Position switches outside an air cylinder sense a ring magnet that travels with each piston. The magnet is brittle and needs a carrier that also takes the end-stop blows.
- Datum: the front face, against the rod's shoulder (7.8 mm across). The piston's face is 7 mm behind it.
- A 5.48 mm shank runs through the middle.
- Magnet: 12 x 6 x 3 mm. No clamping force may reach it.
- The rod joint squeezes the part with about 2.5 kN.
- An elastic ring, 13 mm outside and 8.8 mm inside, strikes the front face.
- It moves in a 16 mm bore without touching, and must not screen the magnet.
- Quantity: 4,000 a year.

The clamp force has to pass around the magnet. I turn a cup from 6061-T6, which is non-magnetic. Its pocket opens toward the piston, and its rim alone bears on the piston's face.

The pocket is 12.2 mm wide and 3.2 mm deep. That leaves room for glue and 0.2 mm behind the magnet, so the piston never presses on it. The outside is 15.4 mm, 0.3 mm clear of the bore all round, which makes the rim 1.6 mm thick.

The floor is 3.8 mm thick and works as a stiff washer, pushed near its hole and held at its rim. With 2.5 kN and a lever of about 3.6 mm, its bending stress averages roughly 120 MPa and reaches about 200 MPa at the edge of the hole, still below this alloy's yield of about 275 MPa.

The front face is flat out to the edge, so the whole elastic ring lands on it. Bore and pocket are cut in one chucking to keep the magnet central.

The model, in FreeCAD:

```python
"""Magnet holder. Its face meets the front cushion, its pocket holds the magnet, and its rim bears on the piston."""

import FreeCAD as App
import Part
from FreeCAD import Vector

EDGE = 0.3  # broken edges and lead-ins
PISTON_D = 15.4
PISTON_BORE = 5.5
MAGNET_OD = 12
MAGNET_T = 3
MAGNET_PLAY = 0.2  # for the epoxy, and so that the piston never bears on the magnet
HOLDER_L, HOLDER_POCKET_D = 7, MAGNET_OD + MAGNET_PLAY
HOLDER_FLOOR = HOLDER_L - MAGNET_T - MAGNET_PLAY


def half_section(*corners):
    """A face to revolve about z, from (diameter, z) corners."""
    points = [Vector(d / 2, 0, z) for d, z in corners]
    return Part.Face(Part.makePolygon(points + points[:1]))


holder = half_section(
    (PISTON_BORE + 2 * EDGE, 0), (PISTON_D - 2 * EDGE, 0), (PISTON_D, EDGE), (PISTON_D, HOLDER_L), (HOLDER_POCKET_D + 2 * EDGE, HOLDER_L),
    (HOLDER_POCKET_D, HOLDER_L - EDGE), (HOLDER_POCKET_D, HOLDER_FLOOR), (PISTON_BORE, HOLDER_FLOOR), (PISTON_BORE, EDGE)
).revolve(Vector(0, 0, 0), Vector(0, 0, 1), 360)

result = holder
Part.show(result)
```
